Three neodymium blocks, 40 x 40 x 6 mm, set 46 mm apart with alternating poles, hold one end of a crawler to a steel wall with about 460 N, and this piece carries them under the crawler's belly and closes their magnetic circuit on the back. From the middle of the row, the belly has M4 threads at 8 mm to each side and 78 mm toward each end, 1 mm shims lie at both ends, and the magnets' outer faces must stand 12 mm below the belly; neighbours leave a space 54 mm wide, and the belly is 168 mm long. It works outdoors in damp and oil vapour, and 24 are needed a year.

The piece has to conduct flux, so it is mild steel: a plate of 52 x 166 x 6 mm, zinc-plated against damp. Each magnet pulls about 153 N over 1,600 mm², which means 0.49 T. Half the middle magnet's flux, 20 mm wide, turns into 5 mm of steel under the seat: 0.49 x 20 / 5 = 2.0 T, and leakage adds to it. That is about where mild steel saturates, so a thinner plate would cost pull.

Three seats, 1 mm deep and 40.2 mm long, are milled across the plate. The 5.8 mm lands between them keep the magnets apart, since neighbours with opposite poles attract each other. The magnets are glued in.

With the 1 mm shims, 5 mm of plate and 6 mm of magnet, the faces stand 12 mm below the belly. Held at its ends only, the plate bends at about 11 N m, or 50 MPa. Four 4.5 mm holes take its screws.

The model, in OpenSCAD:

```openscad
// Magnet backing.

$fn = 96;

CLEAR_4 = 4.5;
BODY_W = 168;
MAGNET_L = 40;
MAGNET_PITCH = 46;
BACKING_W = 52;
BACKING_T = 6;
BACKING_R = 3;
SEAT_DEPTH = 1;
SIDES = [1, -1];
BACKING_SCREWS = [for (x = SIDES, y = SIDES) [x * 8, y * 78]];
eps = 0.01;

module rounded_rectangle(size, r) {
    offset(r)
        square([size[0] - 2 * r, size[1] - 2 * r], center = true);
}

module magnet_backing() {
    difference() {
        linear_extrude(BACKING_T)
            rounded_rectangle([BACKING_W, BODY_W - 2], BACKING_R);

        // seats that keep the magnets apart
        for (i = [-1:1])
            translate([-BACKING_W / 2 - eps, i * MAGNET_PITCH - (MAGNET_L + 0.2) / 2, -eps])
                cube([BACKING_W + 2 * eps, MAGNET_L + 0.2, SEAT_DEPTH + eps]);

        for (p = BACKING_SCREWS)
            translate([p[0], p[1], -eps])
                cylinder(d = CLEAR_4, h = BACKING_T + 2 * eps);
    }
}

magnet_backing();
```
